Warm air from a trimmer's motor leaves through a window in the near side of the shell, and this part has to let it out while keeping clippings and fingertips away from the motor. Taking the window's centre as datum, the opening is 35 mm long and 25 mm high, its top edge set 4 mm toward the pole relative to the bottom, with 1.5 mm corners. The wall is PC-ABS, 2.5 mm thick, and curves round an upright axis at 60 mm outside radius. The motor can is 9.5 mm inside the outer skin. About 0.75 litres of air a second must pass. The part is fitted from inside and must not come out in use or rattle. We need 100,000 a year.

Moulding in PC-ABS, the same plastic as the wall, lets me weld the grille in ultrasonically, with no screws or clips. A plug fills the window with about 0.25 mm to spare all round and sits 0.5 mm below the skin. Behind it a 1.2 mm flange overlaps the wall by about 2.5 mm, so the grille can't be pushed out, and there is a face to weld. Both follow the wall's curve. Two plain faces weld weakly and unevenly, so the flange's outer face has a sharp ridge all round, midway across the overlap, 0.4 mm high, 0.8 mm wide at its foot and about 0.1 mm at its crest, which melts away in the weld.

Five slots, each about 29 mm long and 1.8 mm high, give some 255 mm² of opening. At 0.75 litres a second the air leaves at about 3 m/s. The slots are narrow enough to stop a fingertip, and about 2.6 mm of plastic stands between them. They widen outward so that the mould's cores can draw, and step sideways with the window's lean.

The part in CadQuery (millimetres):

```python
"""Near grille. Fills the vent window; its flange lies against the inside of the wall.

x runs toward the pole, z up and -y out of the shell. The window's centre is at x = 121, z = 64,
where the outer skin is at y = -30.5.
"""

import cadquery as cq

WALL = 2.5
TOWER_X, TOWER_HALF, TOWER_R = 121, 30.5, 60
VENT_Z, VENT_L, VENT_H, VENT_LEAN, VENT_R = 64, 35, 25, 4, 1.5
VENT_SLOTS, VENT_SLOT_L, VENT_SLOT_H, VENT_PITCH, GRILLE_T = 5, 28, 0.8, 4.4, 1.2  # before draft
RIDGE_GROW, RIDGE_H, RIDGE_W, RIDGE_CREST = 1.25, 0.4, 0.8, 0.1  # midway across the flange's overlap


def vent_outline(grow):
    corners = [((u * VENT_L + v * VENT_LEAN) / 2, v * VENT_H / 2) for u, v in ((-1, -1), (1, -1), (1, 1), (-1, 1))]
    return (
        cq.Workplane("XZ", origin=(TOWER_X, 0, VENT_Z))
        .polyline(corners)
        .close()
        .offset2D(-VENT_R)
        .offset2D(VENT_R + grow)
    )


part = cq.Workplane()
for grow, outside, inside in ((-0.25, 0.5, WALL + 0.5), (2.5, WALL, WALL + GRILLE_T)):
    ring = (
        cq.Workplane(origin=(TOWER_X, TOWER_R - TOWER_HALF, VENT_Z))
        .circle(TOWER_R - outside)
        .circle(TOWER_R - inside)
        .extrude(VENT_H, both=True)
    )
    part = part.add(vent_outline(grow + 0.5).extrude(TOWER_HALF, taper=1).intersect(ring))
# The ridge on the flange's outer face, which melts away in the weld
ridge = (
    cq.Workplane(origin=(TOWER_X, TOWER_R - TOWER_HALF, VENT_Z))
    .circle(TOWER_R - WALL + RIDGE_H)
    .circle(TOWER_R - WALL - GRILLE_T / 2)
    .extrude(VENT_H, both=True)
    .intersect(vent_outline(RIDGE_GROW + RIDGE_W / 2).extrude(TOWER_HALF))
    .cut(vent_outline(RIDGE_GROW - RIDGE_W / 2).extrude(TOWER_HALF))
    .faces(cq.NearestToPointSelector((TOWER_X, -TOWER_HALF, VENT_Z)))
    .edges()
    .chamfer((RIDGE_W - RIDGE_CREST) / 2)
)
part = part.add(ridge).combine()

rows = [VENT_PITCH * (k - (VENT_SLOTS - 1) / 2) for k in range(VENT_SLOTS)]
slots = (
    cq.Workplane("XZ", origin=(TOWER_X, 0, VENT_Z))
    .pushPoints([(dz * VENT_LEAN / VENT_H, dz) for dz in rows])
    .slot2D(VENT_SLOT_L, VENT_SLOT_H)
    .extrude(TOWER_HALF, taper=-1)
)

result = part.cut(slots)
```
